Piston rod for a miniature cylinder of 8 mm bore, 50 mm stroke. Two work side by side in each slide, so 12,000 are needed a year.

- Rear end: carries two loose rings, each 2 mm thick with a 3.1 mm bore, then a 4.5 mm long piston with an M3 thread. All are clamped against the rod.
- Front end: screws into an M3 coupling with 5.5 mm of thread, which seats against the rod.
- Distance between the two seats: 64.5 mm.
- It slides in a 4.0 mm bore and through a lip seal for 4 mm rods. The seal never comes closer than 5.5 mm to the front seat.
- The seal is fitted over the rear end.
- It must be possible to hold the rod while the coupling is tightened.
- Force: 35 N in service, 53 N at proof pressure, up to 270 N in an end blow if the slide's outer stop is missing. Speed up to 500 mm/s.

The lip seal decides the surface: the rod is ground centreless and polished after turning. Stainless 303 machines well and won't rust under the seal.

The diameter is 3.95 mm, which gives 0.05 mm of play in the 4.0 mm bore. Shoulders 64.5 mm apart form the two seats. Behind the rear one stands 8.5 mm of M3 for two rings and the piston (2 + 2 + 4.5); in front there are 5 mm for the coupling.

Each thread starts with a relief 1 mm long and 2.3 mm in diameter, so that parts pull up square to the shoulder. This is the weakest section, and 270 N gives it only 65 MPa.

Two spanner flats, 3.5 mm across, end 3.5 mm behind the front seat. They stay 2 mm clear of the seal when the rod is fully in. The shoulders' edges are bevelled, which eases the seal over the rear end.

CAD program (CadQuery, mm):

```python
"""Rod."""

import cadquery as cq

LEAD_IN = 0.3
ROD_NOMINAL, ROD_PLAY = 4, 0.05
ROD_D = ROD_NOMINAL - ROD_PLAY
ROD_L, ROD_REAR_THREAD, ROD_FRONT_THREAD, ROD_NECK_D, ROD_NECK_L, ROD_EDGE = 64.5, 8.5, 5, 2.3, 1, 0.15
ROD_FLATS, ROD_FLATS_L, ROD_FLATS_BACK = 3.5, 3, 0.5


def rod_end(length):
    """(radius, distance from the shoulder) of an M3 end with its thread relief."""
    return [(ROD_D / 2, -2 * ROD_EDGE), (ROD_D / 2 - ROD_EDGE, 0), (ROD_NECK_D / 2, 0), (ROD_NECK_D / 2, ROD_NECK_L), (3 / 2, ROD_NECK_L),
            (3 / 2, length - LEAD_IN), (3 / 2 - LEAD_IN, length), (0, length)]


rod = (
    cq.Workplane("XZ")
    .polyline([(r, -z) for r, z in rod_end(ROD_REAR_THREAD)[::-1]] + [(r, ROD_L + z) for r, z in rod_end(ROD_FRONT_THREAD)])
    .close()
    .revolve(360, (0, 0, 0), (0, 1, 0))
)
flats = (
    cq.Workplane("XY", origin=(0, 0, ROD_L - ROD_FLATS_BACK))
    .rarray(ROD_FLATS + ROD_D, 1, 2, 1)
    .rect(ROD_D, ROD_D)
    .extrude(-ROD_FLATS_L)
)

result = rod.cut(flats)
```
